- Job: one of two rubbing faces in a slipping clutch on a robot joint's motor shaft. When the brake catches the clutch's steel star, the shaft must slip at 4.4 N m instead of stopping dead.
- The star is hardened steel, 2 mm thick, with a ring from 28.2 to about 35 mm across. One washer lies on each side of it.
- Shaft: 28 mm across, with two flats 26 mm apart. The washer must turn with it but slide freely along it.
- The lower washer rests on a shaft shoulder 30 mm across, its edge broken by 0.3 mm. A wave spring presses the stack with 790 N.
- Dry, 0 to 50 °C outside the joint. It slips only in emergency stops.
- 16,000 a year.

The torque comes from two faces: 2 × 0.18 × 790 N × 15.5 mm = 4.4 N m. The 0.18 is for dry bronze on steel, so phosphor bronze it is; steel on steel could seize just when the clutch has to slip.

An outside of 37 mm covers the star's whole ring, and the pressure on the upper washer stays near 2 MPa. The shoulder backs the lower one only from 28.4 to 29.4 mm across: 790 N on about 45 mm² make up to 17 MPa there. Hard bronze bears that in the rare emergency stops, but this washer wears first at its bore. The lever is about 14.5 mm on that face and 16 mm on the upper one, which leaves the torque within 2% of the 4.4 N m. The bore is 28.4 mm with two flats 26.2 mm apart, so 0.1 mm of play at each flat lets the spring push the washer along the shaft. The upper washer passes on the larger share, 2.3 N m, which puts about 230 N on each of two corners of the flats. Hard strip 1 mm thick bears that.

A flat ring with a shaped hole, 16,000 times a year, is work for a blanking tool. Tumbling removes the burr, which would otherwise scrape the star and change the friction.

The model, in build123d:

```python
"""Shoulder friction washer."""

import math
from dataclasses import dataclass
from build123d import *

sin = lambda degrees: math.sin(math.radians(degrees))
cos = lambda degrees: math.cos(math.radians(degrees))
polar = lambda r, degrees: (r * cos(degrees), r * sin(degrees))
circle_of = lambda r, count, start=0: [polar(r, start + 360 * k / count) for k in range(count)]
PILOT_PLAY = 0.04  # on the diameter
VEE_DEPTH = 3
VEE_INSET = 12.5
VEE_HALF_BAND = 6
PILOT_LENGTH = 3
COLLAR_BORE_R = 39
COLLAR_LENGTH = 7.5
COLLAR_SEAT, COLLAR_THROAT_R = 1, 36
GEAR_RATIO = 101
GEAR_EFFICIENCY = 0.8
FIXED_BOLTS, OUTPUT_BOLTS = 12, 16
PLATE_SCREW_ANGLES = (30, 150, 210, 330)
PLATE = 4
WAVE_SPRING, CLUTCH_SPRING = 1.8, 2.4  # fitted heights of the wave springs at the motor's bearing and in the clutch
CLUTCH_FRICTION = 0.18  # bronze on steel, dry
SPLINE_RIM = 2.5
GENERATOR_GAP = 4
GENERATOR_PLAY = 0.2
BRAKE_ANGLE = 240
BRAKE_STEM = 2.5
STAR, STAR_GAP, FRICTION_WASHER, WASHER_RIM, WASHER_PLAY, KEY_PLAY = 2, 0.55, 1, 4.5, 0.2, 0.1
BOARD = 1.6
BOARD_POST = 10
COVER_POST = 15
COVER = 1.5
HEAD_HEIGHT = 9
HEAD_SCREW_PITCH = 17
OUTPUT_RING = 1.2
RING_HUB = 4.9
READ_GAP = 0.3
STEADY_BEARING = 4
STEADY_ROOM = 1.3
HEAT_WIDTH = 9
HEAT_GAP = 1.5
HEAT_SCREW_ANGLES = (62, 118)
DRIVE_PLUGS = {"J1": (0, 1.5), "J2": (0, -10), "J3": (-3, -20), "J4": (3, -20), "J5": (0, 15)}
SHOULDER_PLUGS = {"J1": (0, 2), "J2": (1, -17.5), "J3": (-2, -31.5), "J4": (4, -31.5), "J5": (2, 24)}
ENCODER_PLUGS = {"J7": (17.3, ("GND", "ENC_Z", "ENC_A", "+3V3", "ENC_B")), "J8": (27.7, ("GND", "ABS_CS", "ABS_CLK", "+3V3", "ABS_DATA", "GND"))}


@dataclass(frozen=True)
class Size:
    """One size of joint. Its frame: z along the joint's axis toward the cap, x along the neck, zero where the two cross."""

    name: str
    r: float
    wall: float
    mouth: float
    neck: float
    neck_wall: float
    band: float
    crotch: float
    saddle: float
    rim: float
    slant: float
    cap_top: float
    cap_tilt: float
    cap_edge: float
    gear: int
    gear_r: float
    spline_r: float
    teeth_r: float
    gear_face: float
    spline_h: float
    roller_h: float
    brim_h: float
    fixed_r: float
    output_r: float
    bolt: int
    bolt_length: int
    bulkhead: float
    pilot_r: float
    bearing: str
    journal_r: float
    bearing_r: float
    bearing_h: float
    seal_r: float
    seal_h: float
    nose_r: float
    nose_seal_r: float
    end_r: float
    groove_r: float
    circlip: float
    flat: float
    star_ring: float
    shaft_bore_r: float
    tube_r: float
    tube_bore_r: float
    steady: str
    steady_r: float
    ring_r: float
    bundle: float
    stator_r: float
    gap_r: float
    rotor_bore_r: float
    stack_z: float
    stack: float
    winding: float
    post_r: float
    post_angles: tuple
    cap_post: float
    head_angle: float
    disc_r: float
    motor_torque: float
    motor_amps: float
    brake_torque: float
    preload: int
    gear_torque: float
    peak: float
    waist: float = 0  # length of the relief that lightens the motor shaft under the rotor's middle

    clamped = property(lambda s: s.pilot_r > 0)
    vee_r = property(lambda s: s.r - VEE_INSET)
    vee_root_r = property(lambda s: s.vee_r - VEE_DEPTH)
    flange_r = property(lambda s: s.vee_root_r if s.clamped else COLLAR_BORE_R - PILOT_PLAY / 2)
    flange_face = property(lambda s: -s.mouth - s.band + (VEE_HALF_BAND if s.clamped else -COLLAR_SEAT))
    flange_front = property(lambda s: s.flange_face - (PILOT_LENGTH if s.clamped else 0))
    rim_r = property(lambda s: s.spline_r + SPLINE_RIM)
    generator_clip_z = property(lambda s: s.gear_face + GENERATOR_GAP - GENERATOR_PLAY - s.circlip)
    drive_flat_r = property(lambda s: max(s.end_r - s.flat, s.nose_r + 0.1))
    neck_end = property(lambda s: s.neck + (VEE_HALF_BAND if s.clamped else COLLAR_LENGTH))
    throat_r = property(lambda s: s.pilot_r if s.clamped else COLLAR_THROAT_R)
    roller_z = property(lambda s: s.gear_face + s.spline_h)
    gear_top = property(lambda s: s.roller_z + s.roller_h + s.brim_h)
    floor = property(lambda s: s.gear_top + s.bulkhead)
    front_bearing = property(lambda s: s.gear_top + s.seal_h + 1)
    hub_top = property(lambda s: s.front_bearing + s.bearing_h)
    stack_top = property(lambda s: s.stack_z + s.stack)
    sleeve_r = property(lambda s: s.stator_r + s.wall)
    sleeve_top = property(lambda s: s.stack_top + s.winding + 3)
    boss_r = property(lambda s: s.stator_r + 6)
    plate_top = property(lambda s: s.sleeve_top + PLATE)
    plate_chord = property(lambda s: s.stator_r + 7)
    rear_bearing = property(lambda s: s.plate_top - 2 - WAVE_SPRING - s.bearing_h)
    brake_z = property(lambda s: s.plate_top + 1)
    circlip_z = property(lambda s: s.brake_z + 2 * FRICTION_WASHER + STAR + CLUTCH_SPRING)
    clutch_force = property(lambda s: round(1000 * s.brake_torque / (2 * CLUTCH_FRICTION * (s.end_r + WASHER_RIM / 3)), -1))
    star_r = property(lambda s: s.boss_r - BRAKE_STEM / 2 - STAR_GAP)
    hub_r = property(lambda s: s.end_r + 3.5)
    board_z = property(lambda s: s.plate_top + BOARD_POST)
    board_top = property(lambda s: s.board_z + BOARD)
    board_r = property(lambda s: s.post_r + 5)
    board_chord = property(lambda s: s.post_r + (1 if s.r < 50 else -3))
    cover_z = property(lambda s: s.board_top + COVER_POST)
    cover_top = property(lambda s: s.cover_z + COVER)
    well_z = property(lambda s: s.cover_top + s.cap_post)
    ring_z = property(lambda s: s.board_top + HEAD_HEIGHT - READ_GAP - OUTPUT_RING)
    steady_z = property(lambda s: s.ring_z + RING_HUB + 0.6)
    tube_top = property(lambda s: s.steady_z + STEADY_BEARING - 0.3)
    grommet_z = property(lambda s: s.steady_z + STEADY_BEARING + STEADY_ROOM)
    rated = property(lambda s: min(s.gear_torque, round(s.motor_torque * GEAR_RATIO * GEAR_EFFICIENCY)))
    heat_radii = property(lambda s: (s.star_r + HEAT_GAP, max(s.post_r + 3.5, s.star_r + HEAT_GAP + HEAT_WIDTH)))
    heat_screws = property(lambda s: [polar(sum(s.heat_radii) / 2, a) for a in HEAT_SCREW_ANGLES if s.clamped])
    encoder_plugs = property(lambda s: {ref: (s.head_r + 2, s.head_angle - math.degrees(along / (s.head_r + 2))) for ref, (along, _) in ENCODER_PLUGS.items()})
    head_r = property(lambda s: min(s.boss_r + 4, s.post_r - 1))
    posts = property(lambda s: [polar(s.post_r, a) for a in s.post_angles])
    plate_screws = property(lambda s: [polar(s.boss_r, a) for a in PLATE_SCREW_ANGLES])
    brake_at = property(lambda s: polar(s.boss_r, BRAKE_ANGLE))
    fixed_bolts = property(lambda s: circle_of(s.fixed_r, FIXED_BOLTS, 180 / FIXED_BOLTS))
    output_bolts = property(lambda s: circle_of(s.output_r, OUTPUT_BOLTS, 180 / OUTPUT_BOLTS))
    output_seat = property(lambda s: s.flange_face + s.bolt + 0.3)
    head_screws = property(lambda s: [(s.head_r * cos(s.head_angle) - v * sin(s.head_angle), s.head_r * sin(s.head_angle) + v * cos(s.head_angle))
                                      for v in (-HEAD_SCREW_PITCH / 2, HEAD_SCREW_PITCH / 2)])
    plug_r = property(lambda s: s.board_chord - (9 if s.clamped else 6.5))
    plugs = property(lambda s: {ref: (s.plug_r + out, math.degrees(along / s.plug_r)) for ref, (out, along) in (SHOULDER_PLUGS if s is SHOULDER else DRIVE_PLUGS).items()})


SHOULDER = Size(
    "Shoulder", r=75.5, wall=4.5, mouth=81.5, neck=81.5, neck_wall=8, band=13, crotch=5, saddle=32,
    rim=61, slant=15, cap_top=90, cap_tilt=6, cap_edge=11,
    gear=32, gear_r=71, spline_r=55, teeth_r=41, gear_face=-80, spline_h=17, roller_h=23.5, brim_h=3.5,
    fixed_r=66, output_r=50, bolt=5, bolt_length=35, bulkhead=10, pilot_r=43,
    bearing="6806", journal_r=15, bearing_r=21, bearing_h=7, seal_r=18.5, seal_h=4, nose_r=12.5, nose_seal_r=16,
    end_r=14, groove_r=13.3, circlip=1.5, flat=1, star_ring=4.2, shaft_bore_r=11, tube_r=10, tube_bore_r=8.5, bundle=4.2,
    steady="6704", steady_r=13.5, ring_r=24.5,
    stator_r=44, gap_r=28, rotor_bore_r=18, stack_z=-16, stack=36, winding=7,
    post_r=63, post_angles=(45, 135, 225, 315), cap_post=15, head_angle=180, disc_r=40,
    motor_torque=3.4, motor_amps=14, brake_torque=4.4, preload=250, gear_torque=281, peak=330)
s = SHOULDER

with BuildPart() as washer:
    with BuildSketch():
        Circle(s.end_r + WASHER_RIM)
    extrude(amount=FRICTION_WASHER)
    with BuildSketch():
        Circle(s.end_r + WASHER_PLAY)
        Rectangle(2 * (s.end_r - s.flat + KEY_PLAY), 3 * s.end_r, mode=Mode.INTERSECT)
    extrude(amount=FRICTION_WASHER, mode=Mode.SUBTRACT)

result = washer.part
```
